Needed: the frame round the open front of a terminal box, against which its lid seals. The box sits 30 m up on a floodlight mast and is opened by a fitter on a platform.

- The box's front edge is 300 x 330 mm outside, with sides and roof 2 mm thick and a floor of 5 mm.
- The lid is 3 mm thick. Its foam gasket is squeezed from 7 to 5 mm and then pushes back with 25 kPa.
- M5 screws, 14 mm long, hold the lid. Each passes through a spacer in the gasket, 10 mm outside and 5 mm long.
- No screw may enter the sealed room.
- The opening stays as wide as the box inside, for wiring.
- An opened lid hangs on a 2 mm wire loop, so that it cannot fall.
- IP54 in driving rain.
- 60 pieces a year.

The screws must stay out of the sealed room, so the rim turns outward. It is a flat frame, laser-cut from 5 mm S235 plate, 340 x 370 mm outside. Its opening, 296 x 326 mm, is flush with the inside of sides and roof.

Eight M5 threads lie 12 mm outside the walls. After lid and spacer, 6 mm of each screw is left. It fills the 5 mm thread and comes out in the open air. Between spacers and opening runs a band of unbroken foam 9 mm wide, which is the actual seal.

The gasket covers about 28,400 mm², so it pushes with 28,400 x 0.025 = 710 N, or 90 N a screw. The screws are at most 165 mm apart, so the thin lid presses evenly.

An ear on one side, with a 6 mm hole, takes the lid's wire. The rim is welded to the walls and galvanised with them, its threads plugged.

CAD program (OpenSCAD, mm):

```openscad
// Box rim.

$fn = 96;

LANYARD_EAR = 20;
LANYARD_HOLE = 6;
BOX_W = 300;
BOX_H = 330;
BOX_T = 2;
BOX_R = 5;
BOX_RIM = 20;  // the rim turns outward, so that no screw enters the sealed room
BOX_RIM_T = 5;
LID_GAUGE = 12;
BOX_EDGE = BOX_W / 2 + BOX_RIM;
LID_SCREWS = [
    for (x = [-1:1], y = [-1:1])
        if (x != 0 || y != 0)
            [x * (BOX_W / 2 + LID_GAUGE), y * (BOX_H / 2 + (x == 0 ? LID_GAUGE : 0))]
];

thickness = BOX_RIM_T;
hole = 5;
opening = true;
ear = true;
eps = 0.01;

module rounded_rectangle(w, h, r) {
    offset(r = r)
        square([w - 2 * r, h - 2 * r], center = true);
}

// Stands out from a cover's or rim's side, at x = edge.
module lanyard_ear(edge) {
    difference() {
        union() {
            translate([edge, 0])
                square(LANYARD_EAR, center = true);
            translate([edge + LANYARD_EAR / 2, 0])
                circle(d = LANYARD_EAR);
        }
        translate([edge + LANYARD_EAR / 2, 0])
            circle(d = LANYARD_HOLE);
    }
}

module face() {
    difference() {
        linear_extrude(thickness)
            difference() {
                union() {
                    rounded_rectangle(2 * BOX_EDGE, BOX_H + 2 * BOX_RIM, BOX_RIM);
                    if (ear)
                        lanyard_ear(BOX_EDGE);
                }
                if (opening)
                    rounded_rectangle(BOX_W - 2 * BOX_T, BOX_H - 2 * BOX_T, BOX_R);
            }
        for (p = LID_SCREWS)
            translate([p[0], p[1], -eps])
                cylinder(d = hole, h = thickness + 2 * eps);
    }
}

face();
```
